The fuselage of a 40 kg unmanned aeroplane is bonded from two half shells of 2 mm plastic, which meet edge to edge along the top. Over the parachute bay that butt joint needs backing from inside. Take the rear face of the frame ahead of the bay as zero: the next backing piece begins 321.3 mm aft of it. Along this stretch the crown runs nearly straight, and to each side of the seam its inner face falls by 2.6°. A drifting landing throws the tail sideways with about 90 N, which shears the seam with up to 0.7 N/mm. One is needed per aircraft, 30 a year.

Two 2 mm edges give a butt joint almost no glue area, so the backing has to turn it into a lap. The strap reaches 12 mm to each side of the seam. At 0.7 N/mm the glue then carries 0.7 / 12 = 0.06 MPa.

It is 1.2 mm thick and sintered in PA12. The crown is slightly roof-shaped: a flat strip laid across it would stand 12 × tan 2.6° = 0.5 mm off, too much for a thin bond. The sintered strap has the shell's own shape, set in by 0.15 mm for the glue, and needs no mould. It starts 0.15 mm behind the frame and ends 0.3 mm short of the next piece, so neither can push it off its seat.

CAD program (FreeCAD, mm):

```python
"""Crown strap, drawn in its place in the aircraft: x runs aft, y to starboard from the seam, z up. The rear face of the frame ahead of the bay, the brief's zero, is at x = 1339."""

import math
import FreeCAD as App
import Part
from FreeCAD import Vector

WALL = 2  # fuselage, cowls and covers
BOND = 0.15
DRAFT = 2.6  # of the half shells at their rim
PLY = 4
LAP, STRAP_T = 12, 1.2  # every seam of the shells is backed by a strap or flange: its lap on each side, its thickness
HULL = [(116, 3, 207, 210, 213, 2, 2), (118, 17, 193, 210, 228, 2, 2), (125, 34, 178, 210, 246, 2, 2), (142, 53, 163, 210, 266, 2.1, 2.1),
        (180, 72, 150, 210, 288, 2.2, 2.2), (250, 87, 134, 210, 308, 2.3, 2.4), (340, 97, 124, 208, 322, 2.2, 2.5), (440, 103, 120, 206, 329, 2.2, 2.6),
        (560, 107, 116, 204, 331, 2.5, 2.7), (680, 109, 98, 202, 329, 4, 2.8), (800, 110, 90, 200, 324, 5, 2.8), (1020, 110, 90, 200, 313, 5, 3),
        (1290, 106, 95, 205, 303, 4.2, 3), (1600, 93, 123, 220, 303, 3.4, 2.7), (1900, 75, 161, 238, 306, 3.2, 2.6), (2260, 52, 209, 260, 312, 3.4, 2.6)]
FRAME_X = {"bay": 1335}


def tan(degrees):
    return math.tan(math.radians(degrees))


def smooth(points):
    curve = Part.BSplineCurve()
    curve.interpolate(Points=points, Parameters=[float(k) for k in range(len(points))])
    return curve.toShape()


def eased(rows, count):
    """Rows on curves that pass through the given ones and never overshoot them."""
    steps = [math.hypot(b[0] - a[0], max(abs(v - u) for u, v in zip(a[1:5], b[1:5]))) ** 0.6 for a, b in zip(rows, rows[1:])]
    rates = [[(v - u) / h for u, v in zip(a, b)] for a, b, h in zip(rows, rows[1:], steps)]
    slopes = [rates[0], *([2 * p * q / (p + q) if p * q > 0 else 0 for p, q in zip(a, b)] for a, b in zip(rates, rates[1:])), rates[-1]]
    out = []
    for i in range(count):
        s, k = i * sum(steps) / (count - 1), 0
        while k < len(steps) - 1 and s > steps[k]:
            s, k = s - steps[k], k + 1
        t, h = s / steps[k], steps[k]
        out.append([(1 + 2 * t) * (1 - t) ** 2 * a + t * (1 - t) ** 2 * h * p + t * t * (3 - 2 * t) * b + t * t * (t - 1) * h * q
                    for a, b, p, q in zip(rows[k], rows[k + 1], slopes[k], slopes[k + 1])])
    return out


def oval(row, less=0, draft=0, count=16):
    """The starboard half of a section across x, from keel to crown."""
    x, half, keel, mid, crown, below, above = row
    half, fine = half - less, []
    for k in range(201):
        c, s = math.cos(k * math.pi / 200), math.sin(k * math.pi / 200) * (0 < k < 200)
        n, high = (below, mid - keel - less) if c > 0 else (above, crown - mid - less)
        y = half * s ** (2 / n)
        fine.append(Vector(x, y, mid - (high - y * tan(draft)) * math.copysign(abs(c) ** (2 / n), c)))
    run = [0]
    for a, b in zip(fine, fine[1:]):
        run.append(run[-1] + (b - a).Length)
    points, i = [fine[0]], 0
    for k in range(1, count):
        s = run[-1] * k / count
        while run[i + 1] <= s:
            i += 1
        points.append(fine[i] + (fine[i + 1] - fine[i]) * ((s - run[i]) / (run[i + 1] - run[i])))
    return [*points, fine[-1]]


def image(p):
    return Vector(p.x, -p.y, p.z)


def grown(grid, by):
    """Each section moved out in its own plane, so that the surface moves by that much along its normal."""
    out = []
    for i, ring in enumerate(grid):
        before, after = grid[max(i - 1, 0)], grid[min(i + 1, len(grid) - 1)]
        wide, moved = [image(ring[1]), *ring, image(ring[-2])], []
        for j, point in enumerate(ring):
            along = wide[j + 2] - wide[j]
            flat = along.cross(Vector(1, 0, 0)).normalize()
            normal = along.cross(after[j] - before[j]).normalize()
            moved.append(point + flat * (by / max(abs(normal.dot(flat)), 0.3)))
        out.append(moved)
    return out


def lofted(grid):
    """The whole body through half sections."""
    wires = [Part.Wire([smooth(ring), smooth([image(p) for p in ring[::-1]])]) for ring in grid]
    return Part.makeLoft(wires, True, False, False, 8)


def skin(out):
    """The body that the hull's shells are cut from. out: how far its surface lies outside the shell's inner face."""
    return lofted(grown([oval(row, WALL, DRAFT) for row in eased(HULL[2:], 40)], out))


def lining(room):
    """What lies within room of a thin layer that is bonded to the shells' inner face."""
    return skin(-BOND).common(room).cut(skin(-BOND - STRAP_T))


FIN_STRAP_X = 1660  # where it meets the crown strap

front = FRAME_X["bay"] + PLY + BOND

result = lining(Part.makeBox(FIN_STRAP_X - front, 2 * LAP, 40, Vector(front, -LAP, 280)))
Part.show(result)
```
